- A clinic helper pushes a patient in a wheelchair, 155 kg together, up a painted steel ramp. This part gives shoes and wheels their grip.
- Ramp: slope 1 in 6, 1,174 long from its upper bend to the floor.
- Its surface is flat for 394 either side of the middle. There it curves up into kerbs.
- The upper bend is rounded, and screws hold the lip above it. Keep off both.
- Helper: 75 kg, in ordinary shoes.
- Wiped daily with disinfectant; small castors cross its upper edge.
- 60 a year.

On this slope the helper holds 250 N of chair and 121 N of their own weight with their shoes, on 726 N of normal force. That asks for friction of 0.51, which painted steel can't be trusted to give when damp. Rubber sheet can, but only with a textured face. Smooth rubber under a wet shoe can fall below 0.4, which would let the helper slip. So the mat is cut from 3 mm sheet with a slip-resistant textured face, for which the maker states a wet friction of at least 0.6 under shoes: 0.51 only holds the chair still, and rolling it upward takes about 30 N more, which asks for 0.55. The texture is fine, so that a cloth still wipes it clean, and the back is smooth for the glue.

The mat is one rectangle, 780 × 1,149 mm, cut by laser and glued over its whole area. It keeps 4 mm from the curve of each kerb, so its edges lie flat and don't lift. It starts 5 mm below the upper bend and ends 20 mm short of the ramp's foot.

At 3 mm thick its upper edge is a step that a castor rolls over. The corners have a 10 mm radius, since a sharp corner peels first.

CAD program (FreeCAD, mm):

```python
"""Ramp mat. y runs down the slope from the ramp's upper bend; z = 0 is the underside of the ramp's 3 mm sheet, so the mat starts at z = 3."""

import math
import FreeCAD as App
import Part
from FreeCAD import Vector

BASE_TOP = 190
TREAD_T = 3
TREAD_TOP = BASE_TOP + TREAD_T
RAMP_HALF = 400
RAMP_GRADE = 6
RAMP_T = 3
RAMP_MAT = 3


def about(half, middle=0):
    return middle - half, middle + half


def block(x, y, z, r):
    box = Part.makeBox(x[1] - x[0], y[1] - y[0], z[1] - z[0], Vector(x[0], y[0], z[0]))
    upright = [e for e in box.Edges if abs(e.Vertexes[0].Z - e.Vertexes[1].Z) > 0.1]
    return box.makeFillet(r, upright)


RAMP_Z = TREAD_TOP
RAMP_RUN = RAMP_Z * RAMP_GRADE
RAMP_L, RAMP_FLAT = math.hypot(RAMP_RUN, RAMP_Z), RAMP_HALF - 2 * RAMP_T

# The sheet's textured face lies up; the texture is within the 3 mm and isn't drawn
result = block(about(RAMP_FLAT - 4), (5, RAMP_L - 20), (RAMP_T, RAMP_T + RAMP_MAT), r=10)
Part.show(result)
```
